- Spans the powder bay of a film dryer and holds a load cell that weighs the powder lying in a loop of film.
- Datum: the centre of the cell's fixing pad, midway between two walls 670 mm apart.
- The cell is 30 mm wide. Its pad is 24 mm long, with two M6 threads from below at x = ±7.5 mm. The cell's body ends 12 mm behind the datum, where its wires come out.
- The load, at most 3 kg, acts 106 mm ahead of the datum.
- An M12 sensor must look forward at the loop from 100 mm to one side, 56 mm above the pad.
- The walls are 1.9 mm sheet and can be slotted.
- Powder dust, room temperature.
- One per machine, 200 machines a year.

The cell needs a level seat and the sensor an upright face, so one angle serves both. It is 1.9 mm DC01 steel, laser-cut, bent once, welded between the walls and powder coated.

The foot is 65 mm deep and has two 6.6 mm holes for the cell's screws. The upright stands 32 mm behind the datum, which leaves 20 mm behind the cell for its wires. They pass through a 16 mm hole with a grommet. The upright is 80 mm high, so the sensor's 12.5 mm hole has 24 mm of sheet above its centre for the nut.

Two 20 mm tabs at each end stand in slots in the walls and set the bar's height without a jig.

An open angle twists easily: the full load tilts it by about 1.5°. The cell then reads less by 1 − cos 1.5°, under 0.1 %, which is accepted.

The model, in FreeCAD:

```python
"""Weigh bar, in the machine's coordinates: the brief's datum lies at (0, 1528, 408), z is up and forward is -Y."""

import math

import FreeCAD as App
import Part
from FreeCAD import Vector

FRAME = 1.9
M6_CLEAR = 6.6
WALL = 335
INSIDE = WALL + FRAME
TAB_W = 20
LOOP_Y = 1422
LOOP_Z = 436
LOOP_SENSOR = (100, 464)
CELL_H = 28
CELL_PITCH = 106
CELL_X = (-7.5, 7.5)
WEIGH_Y, WEIGH_Z, CELL_LEADS = 1560, LOOP_Z - CELL_H, (0, 426)
WEB_H, FLANGE_W = 80, 65
SENSOR_HOLE = 12.5
GROMMET = 16


def point(y, z):
    return Vector(-WALL, y, z)


# Bent sheet from wall to wall
bend = point(WEIGH_Y - FRAME, WEIGH_Z + FRAME)
diagonal = Vector(0, math.sqrt(0.5), -math.sqrt(0.5))
web_top_in = point(WEIGH_Y, WEIGH_Z + WEB_H)
web_foot_in = point(WEIGH_Y, WEIGH_Z + FRAME)
flange_root_in = point(WEIGH_Y - FRAME, WEIGH_Z)
flange_tip_in = point(WEIGH_Y - FLANGE_W, WEIGH_Z)
flange_tip_out = point(WEIGH_Y - FLANGE_W, WEIGH_Z - FRAME)
flange_root_out = point(WEIGH_Y - FRAME, WEIGH_Z - FRAME)
web_foot_out = point(WEIGH_Y + FRAME, WEIGH_Z + FRAME)
web_top_out = point(WEIGH_Y + FRAME, WEIGH_Z + WEB_H)
profile = [
    Part.LineSegment(web_top_in, web_foot_in),
    Part.Arc(web_foot_in, bend + diagonal * FRAME, flange_root_in),
    Part.LineSegment(flange_root_in, flange_tip_in),
    Part.LineSegment(flange_tip_in, flange_tip_out),
    Part.LineSegment(flange_tip_out, flange_root_out),
    Part.Arc(flange_root_out, bend + diagonal * (2 * FRAME), web_foot_out),
    Part.LineSegment(web_foot_out, web_top_out),
    Part.LineSegment(web_top_out, web_top_in),
]
bar = Part.Face(Part.Wire([edge.toShape() for edge in profile])).extrude(Vector(2 * WALL, 0, 0))

# Its tabs stand in the walls' slots for welding
web_tabs = Part.makeBox(
    2 * INSIDE, FRAME, TAB_W,
    Vector(-INSIDE, WEIGH_Y, WEIGH_Z + WEB_H / 2 - TAB_W / 2),
)
flange_tabs = Part.makeBox(
    2 * INSIDE, TAB_W, FRAME,
    Vector(-INSIDE, WEIGH_Y - FLANGE_W / 2 - TAB_W / 2, WEIGH_Z - FRAME),
)
bar = bar.fuse([web_tabs, flange_tabs]).removeSplitter()

# Round holes in the flange and the web
holes = [
    Part.makeCylinder(M6_CLEAR / 2, 3 * FRAME, Vector(x, LOOP_Y + CELL_PITCH, WEIGH_Z - 2 * FRAME))
    for x in CELL_X
]
for (x, z), diameter in ((LOOP_SENSOR, SENSOR_HOLE), (CELL_LEADS, GROMMET)):
    holes.append(
        Part.makeCylinder(diameter / 2, 3 * FRAME, Vector(x, WEIGH_Y - FRAME, z), Vector(0, 1, 0))
    )
bar = bar.cut(holes)

result = bar
Part.show(result)
```
